This piece closes the right end of an unmanned aircraft's centre wing outdoors and receives a plug-in outer panel, 60 a year. From the centre line's leading edge on the flat underside (x right, y aft, z up), the joint face starts at x 408 mm and leans inboard 7.5°, the section is 257 mm long and 26 high, 0.3 mm skins stop at x 403, and spar strips 12 x 1.5 mm lie at y 76 inside both. The panel brings a 4.76 x 12 mm blade reaching 80 mm in (y 73, z 6.5 to 18.5), 3 mm pins reaching 10 mm (y 15, z 9; y 195, z 7), a 12 x 6 mm tongue reaching x 391 (y 118, z 7 to 13) with an M3 thread at x 397, and a plug for an 18 x 7 x 9 mm floating socket (y 146, z 11.5) with screw ears at y 132.8 and 159.2; a marker light at x 376, y 125 screws on from below on 53 x 41 mm, and the joint carries 20 N m and 52 N.

Sockets, pockets and bosses point several ways behind one leaning face, so I sinter the rib in PA12 as one piece.

The blade carries the bending. Its socket runs 84 mm in, between the two spar strips, with 1.3 mm side walls and 0.2 mm of play. Its mouth flares over the first 4 mm, so 76 mm of the blade bear, and the 52 N acts 42 mm from their middle. The peak pressure is about 6 × (20,000 + 52 × 42) / (4.76 × 76²) + 52 / (4.76 × 76) = 5 MPa, low for this nylon.

The blade fixes the panel along the chord, so the pin holes are slots, 0.8 mm longer that way. They are close only in height, where they set the incidence. Pins, tongue and blade all get flared mouths, because they must find their holes together.

The connector's room leaves 0.5 mm all round, so it carries no load. The tongue's screw goes in from above on a 3 mm seat.

An end plate of 1.2 mm closes the section, and a thin flange reaches 8 mm under the skins for glue. A shelf with four bosses takes the light.

The model, in build123d:

```python
"""Right end rib. It is drawn as the left one and mirrored: x points left here, so the rib lies at negative x."""

import functools
import math
from build123d import *

LEFT = 1
BOND = 0.1  # glue line
SLIP = 0.3  # play of a rod, tube or disc in a sintered or laser-cut hole
SHELL = 0.8  # least wall of the sintered pieces
CENTRE_HALF, ROOT_CHORD = 408, 257
MID_SPAN, MID_CHORD, MID_LEAD, DIHEDRAL = 633, 177, -3, 7.5
AIRFOIL = [(4, 1.0), (8, 0.26), (18, 0.06), (30, 0.022), (24, 0.014), (21, 0.014), (30, 0.022), (15, 0.085), (10, 0.2), (7, 0.4), (5, 0.7),
           (4, 1.0), (4, 1.35), (3, 1.9), (3, 2.3), (3, 3.0), (3, 4.0)]
SKIN = 0.3
TRAILING_EDGE = 2 * SKIN + BOND
LINING = SKIN + BOND  # how far the frame lies under the outer face
SPAR_ROOT = 76
CENTRE_CAP = (12, 1.5)
END_PLATE, END_FLANGE, SKIN_END = 1.3, 8, CENTRE_HALF - 5
JOINER_Y, JOINER_T, JOINER_LOW, JOINER_H, JOINER_ARM, JOINER_PLAY = 73, 4.76, 6.5, 12, 80, 0.2
SOCKET_LENGTH, SOCKET_WALL = 84, 1.3
PANEL_PINS = ((15, 9), (195, 7))
PANEL_PIN_D = 3
TONGUE_Y, TONGUE_Z, TONGUE_W, TONGUE_H, TONGUE_L, TONGUE_HOLE = 118, 7, 12, 6, 17, 11
FUNNEL = 1.2
PANEL_PLUG, PANEL_PLUG_AT = (18, 7, 9), (146, 11.5)  # six-way self-mating connector: width, height, depth
PANEL_EARS = ((-13.2, 0), (13.2, 0))
FLOAT = 0.5
EAR_W = 7
EAR_T = 1.5
EAR_SINK = 4.2
EAR_COLLAR = 3.6
WALL = 1.2
GAP = 0.2
MODULE = (62, 50, 2)
MODULE_BOSS_H = 7
PILOT = 1.7
MODULE_SCREWS = (53, 41)
MODULE_POCKET = (22, 16)
MODULE_BOSS = 5.5
INNER_MODULE = (376, 125)
CUT, KEEP = Mode.SUBTRACT, Mode.INTERSECT
X, Y, Z = Vector(1, 0, 0), Vector(0, 1, 0), Vector(0, 0, 1)


def sin(degrees):
    return math.sin(math.radians(degrees))


def cos(degrees):
    return math.cos(math.radians(degrees))


def tan(degrees):
    return math.tan(math.radians(degrees))


def block(x0, x1, y0, y1, z0, z1):
    return Solid.make_box(abs(x1 - x0), abs(y1 - y0), abs(z1 - z0), Plane((min(x0, x1), min(y0, y1), min(z0, z1))))


def rod(d, start, way, length):
    return Solid.make_cylinder(d / 2, length, Plane(start, z_dir=way))


def prism(size, grow, z0, z1, y=0):
    """A rounded rectangle (width, length, corner radius), grown all round, from z0 to z1."""
    face = Face.make_rect(size[0] + 2 * grow, size[1] + 2 * grow, Plane((0, y, z0)))
    return Solid.extrude(face.fillet_2d(size[2] + grow, face.vertices()), (0, 0, z1 - z0))


def frame(origin, z_dir, x_dir=None):
    return Plane(origin, x_dir=x_dir, z_dir=z_dir).location


def on_arc(y, z, radius, heading):
    return y - radius * sin(heading), z - radius * cos(heading)


def airfoil(lead, chord):
    """The section's arcs as (centre y, centre z, radius, heading, degrees turned)."""
    arcs, y, z, heading = [], 0.0, 0.0, 0
    for turn, radius in AIRFOIL:
        arcs.append((*on_arc(y, z, -radius, heading), radius, heading, turn))
        heading += turn
        y, z = on_arc(*arcs[-1][:3], heading)
    nose = next(a[0] - a[2] for a in arcs if a[3] <= 90 < a[3] + a[4])
    size = (chord + TRAILING_EDGE / tan(heading)) / (y + z / tan(heading) - nose)
    return [(lead + (a - nose) * size, b * size, r * size, h, turn) for a, b, r, h, turn in arcs]


def mid_row(u):
    """Leading edge and chord, u from the mid panel's root; the centre panel is the row at 0 all along."""
    return MID_LEAD * u / MID_SPAN, ROOT_CHORD + (MID_CHORD - ROOT_CHORD) * u / MID_SPAN


def top_at(u, y, inset=0.0):
    """Height of the upper face, or of what lies inset under it."""
    arcs = [a for a in airfoil(*mid_row(u)) if a[3] >= 105]
    a, b, r, *_ = next((a for a in arcs if y <= on_arc(a[0], a[1], a[2] - inset, a[3] + a[4])[0]), arcs[-1])
    return b + math.sqrt((r - inset) ** 2 - (y - a) ** 2)


def section_arcs(row, inset):
    return [Edge.make_three_point_arc(*[on_arc(y, z, r - inset, h + turn * f) for f in (0, 0.5, 1)]) for y, z, r, h, turn in airfoil(*row)]


def wing_section(row, inset=0.0, tail=TRAILING_EDGE):
    """The section in XY, drawn in by inset and cut off where it is tail thick."""
    arcs = section_arcs(row, inset)
    start, end = arcs[0] @ 0, arcs[-1] @ 1
    aft = end.X + (end.Y - inset - tail) / tan(sum(turn for turn, _ in AIRFOIL))
    return Face(Wire([*arcs, *Wire.make_polygon([end, (aft, inset + tail), (aft, inset), start], close=False).edges()]))


def centre_body(x0, x1, inset=0.0, tail=TRAILING_EDGE):
    return Solid.extrude(Plane.YZ.offset(x0) * wing_section(mid_row(0), inset, tail), (x1 - x0, 0, 0))


def joint(side):
    """The mid panel's origin, seen from the centre panel's."""
    return Pos(side * CENTRE_HALF) * Rot(0, -side * DIHEDRAL, 0)


MODULE_CORNERS = [(a * MODULE_SCREWS[0] / 2, b * MODULE_SCREWS[1] / 2) for a in (-1, 1) for b in (-1, 1)]


def module_bosses(floor):
    return [rod(MODULE_BOSS, (x, y, floor), Z, MODULE_BOSS_H - floor) for x, y in MODULE_CORNERS]


def module_holes():
    return [prism((*MODULE_POCKET, 2), 0, -1, 3), *[rod(PILOT, (x, y, -1), Z, MODULE_BOSS_H + 1 - SHELL - BOND) for x, y in MODULE_CORNERS]]


def module_shelf():
    """Lies on the inside of the lower skin."""
    return [prism(MODULE, 1, LINING, LINING + SHELL), *module_bosses(LINING)]


CENTRE_CAP_TOP = top_at(0, SPAR_ROOT - CENTRE_CAP[0] / 2, LINING)


def ear_plan(size, ears, grow, z0, z1):
    """A socket's two ears, each from the middle of its body."""
    roots = [x * (abs(x) < size[0] / 2) for x, _ in ears]
    return [Pos((x + root) / 2) * prism((abs(x - root) + EAR_W, abs(y) + EAR_W, EAR_W / 2 - 0.5), grow, z0, z1, y / 2) for (x, y), root in zip(ears, roots)]


def socket_mount(size, ears):
    """About the mating plane: the mount of a floating socket, its room, the collars that its screws seat on, and their pilot holes."""
    under, back, body = -EAR_SINK - EAR_T - BOND, -size[2] - 2, (*size[:2], 0.6)
    mount = [prism(body, FLOAT + WALL, under - WALL, 0), *ear_plan(size, ears, FLOAT + WALL, under - WALL, 0), *[rod(5.5, (x, y, 0), -Z, -back) for x, y in ears]]
    room = [prism(body, FLOAT, back - 1, 3), *ear_plan(size, ears, FLOAT, under, 3)]
    return mount, room, [rod(EAR_COLLAR, (x, y, under), Z, EAR_T + 2 * BOND) for x, y in ears], [rod(PILOT, (x, y, 0), -Z, 1 - back) for x, y in ears]


def funnel(d, start, way):
    """The lead-in of a pin's hole."""
    return Solid.make_cone(d / 2 + FUNNEL, d / 2, 2 * FUNNEL, Plane(start, z_dir=way))


def joiner_slot(x0, x1, fit):
    """The joiner's pocket, from its flared mouth at x0 to its floor at x1."""
    def section(x, play):
        return Wire.make_rect(JOINER_T + play, JOINER_H + play, Plane((x, JOINER_Y, JOINER_LOW + JOINER_H / 2), x_dir=Y, z_dir=X))
    return Solid.make_loft([section(x0, 1.6), section(x0 + math.copysign(4, x1 - x0), fit), section(x1, fit)], ruled=True)


def joiner_socket(x0, x1, cap, tops):
    half = (JOINER_T + JOINER_PLAY) / 2 + SOCKET_WALL
    side = [(x0, LINING + cap[1] + BOND / 2), (x1, LINING + cap[1] + BOND / 2), (x1, tops[1] - cap[1] - BOND / 2), (x0, tops[0] - cap[1] - BOND / 2)]
    return Solid.extrude(Face(Wire.make_polygon([(x, JOINER_Y - half, z) for x, z in side])), 2 * half * Y)


def cap_ways(x0, x1, cap, top, play=GAP):
    y0, y1 = SPAR_ROOT - cap[0] / 2 - play, SPAR_ROOT + cap[0] / 2 + play
    return [block(x0, x1, y0, y1, 0, LINING + cap[1] + BOND / 2), block(x0, x1, y0, y1, top - cap[1] - BOND / 2, 40)]


def tongue_room(x0, x1, grow):
    return block(x0, x1, TONGUE_Y - TONGUE_W / 2 - grow, TONGUE_Y + TONGUE_W / 2 + grow, TONGUE_Z - grow, TONGUE_Z + TONGUE_H + grow)


def tongue_taper(x0, x1, grow0, grow1):
    return Solid.make_loft([tongue_room(x, x + 1, grow).faces().sort_by(Axis.X)[0].outer_wire() for x, grow in ((x0, grow0), (x1, grow1))], ruled=True)


def mitre_at(z):
    return CENTRE_HALF - z * tan(DIHEDRAL)


TONGUE_SCREW = Pos(CENTRE_HALF - TONGUE_HOLE, TONGUE_Y, TONGUE_Z + TONGUE_H)
TONGUE_GRIP = 3
PANEL_MATE = frame((mitre_at(PANEL_PLUG_AT[1]), *PANEL_PLUG_AT), X, Y)
STIFFENER = (40, PANEL_PLUG_AT[0], 10, 10 + WALL)  # bridges the gaps that the spar caps leave in the flange


@functools.cache
def make_left_end_rib():
    """Closes the centre panel on the mitre: joiner socket, pin holes, tongue pocket, connector and the module's shelf."""
    def inboard_of(u):
        return joint(LEFT) * block(-2 * SOCKET_LENGTH, u, -20, 2 * ROOT_CHORD, -30, 60)

    flange, module, mouth = SKIN_END - END_FLANGE, Pos(*INNER_MODULE), mitre_at(TONGUE_Z)
    mount, room, collars, pilots = ([PANEL_MATE * solid for solid in solids] for solids in socket_mount(PANEL_PLUG, PANEL_EARS))
    with BuildPart() as rib:
        add([centre_body(SKIN_END + BOND, CENTRE_HALF), centre_body(flange, SKIN_END + BOND, LINING, SHELL)])
        add(centre_body(flange, CENTRE_HALF, LINING + SHELL + BOND, 1) & inboard_of(-END_PLATE), mode=CUT)
        add(cap_ways(flange, SKIN_END + BOND, CENTRE_CAP, CENTRE_CAP_TOP), mode=CUT)
        add(joiner_socket(CENTRE_HALF - SOCKET_LENGTH, CENTRE_HALF, CENTRE_CAP, [CENTRE_CAP_TOP] * 2))
        add(block(flange, CENTRE_HALF, *STIFFENER))
        add([module * solid for solid in module_shelf()])
        add([rod(PANEL_PIN_D + 5, (CENTRE_HALF, y, z), -X, 13) for y, z in PANEL_PINS])
        add([tongue_room(CENTRE_HALF - TONGUE_L - 2, CENTRE_HALF, 1.5), tongue_room(mouth - 5, CENTRE_HALF, 1 + FUNNEL), *mount])
        add(TONGUE_SCREW * rod(8.4, (0, 0, 0), Z, 20) & centre_body(flange - 5, CENTRE_HALF, LINING + BOND))
        add(inboard_of(-BOND), mode=KEEP)
        add(joiner_slot(CENTRE_HALF, CENTRE_HALF - JOINER_ARM - 1, JOINER_PLAY), mode=CUT)
        with BuildSketch(Plane.YZ.offset(CENTRE_HALF)), Locations(*PANEL_PINS):  # the pins set the incidence, the joiner the place along the chord
            SlotCenterToCenter(0.8, PANEL_PIN_D + SLIP)
        extrude(amount=-14, mode=CUT)
        add([funnel(PANEL_PIN_D + SLIP - BOND, (mitre_at(z - 3), y, z), -X) for y, z in PANEL_PINS], mode=CUT)
        add([Pos(0, 0, -BOND) * tongue_room(CENTRE_HALF - TONGUE_L - 0.5, CENTRE_HALF, GAP), tongue_taper(mouth - 3, mouth + BOND, 0, GAP + FUNNEL)], mode=CUT)
        add(room, mode=CUT)
        add(collars)
        add(pilots, mode=CUT)
        add([TONGUE_SCREW * rod(3.4, (0, 0, 0), Z, 20), TONGUE_SCREW * rod(6.2, (0, 0, TONGUE_GRIP), Z, 20)], mode=CUT)
        add([module * solid for solid in module_holes()], mode=CUT)
    return rib.part


result = mirror(make_left_end_rib(), Plane.YZ)
```
